- Shows type and serial number on a turbocharger, readable for the engine's life.
- Lies on a flat machined pad, 28 × 34 mm with rounded corners, on an aluminium compressor housing.
- The pad has one M3 thread, 4.8 mm deep, 6 mm from its centre along the short side.
- The plate must not overhang the pad.
- Text needs a clear strip of about 15 × 28 mm.
- The housing reaches about 150 °C, with oil mist and road salt.
- One per turbocharger assembly, 40,000 a year.

A stamped plate of 5052 aluminium, 0.5 mm thick, matches the housing it lies on, so the two don't corrode each other. It is painted blue to stand out from the bare casting.

At 26 × 31 mm it stays at least 1 mm inside the pad on every side. The corners are rounded to 2 mm so that they don't catch a hand or a cloth.

One 3.4 mm hole takes an M3 screw. With the hole 6 mm off centre and a 5.6 mm screw head, a strip 16 × 31 mm stays free for text. A single screw holds the plate against turning only by friction. That is accepted, since nothing loads it.

CAD program (CadQuery, mm):

```python
"""Data plate."""

import cadquery as cq

DATA_SIZE = (26, 31, 0.5)
RIVET_AT = (6, 0)

result = (
    cq.Workplane("XY")
    .box(*DATA_SIZE, centered=(True, True, False))
    .edges("|Z")
    .fillet(2)
    .cut(cq.Workplane("XY").center(*RIVET_AT).circle(3.4 / 2).extrude(DATA_SIZE[2]))
)
```
